Between a robot's drive wheel and its outer bearing there is a gap of 7 mm that something has to hold open. The wheel sits on a 14.98 mm shaft end and is pulled inward by an M6 screw, with up to about 9 kN. This clamp must reach the bearing's inner ring, which measures 15 mm inside and 21.4 mm outside, and nothing else: the outer ring, starting at 21.6 mm, stands still while the part turns. On the other side the wheel's boss offers a flat face 32 mm across. The place is dry and indoors. We fit 600 a year.

A plain ring does the job, so the only real choices are its two diameters and its material.

The outside is 20 mm. That stays inside the inner ring's 21.4 mm face, so the spacer cannot rub on the standing outer ring. The bore is 15.2 mm, an easy slide over the shaft; the ring needs no close fit because it only passes an end force.

The faces have π/4 × (20² − 15.2²) = 133 mm². At 9 kN that is 68 MPa, which 6061-T6 aluminium bears easily, so steel would gain nothing. The ring is turned and drilled from bar, parted off and faced to 7 mm, since the length sets where the wheel stands. Tumbling takes off the burrs that would otherwise keep the faces from lying flat.

The part in CadQuery (millimetres):

```python
"""Wheel spacer."""

import cadquery as cq

TRACK = 400
WHEEL_W = 32
GEAR_X = 132
BEARING = (15, 35, 11)
HOUSING_SEAT = 23
AXLE_HUB_D = 20
WHEEL_START = TRACK / 2 - WHEEL_W / 2 - GEAR_X
SEAT_END = HOUSING_SEAT + 2 * BEARING[2]
outside = AXLE_HUB_D
bore = BEARING[0] + 0.2
height = WHEEL_START - SEAT_END

result = (
    cq.Workplane("XY")
    .circle(outside / 2)
    .circle(bore / 2)
    .extrude(height)
)
```
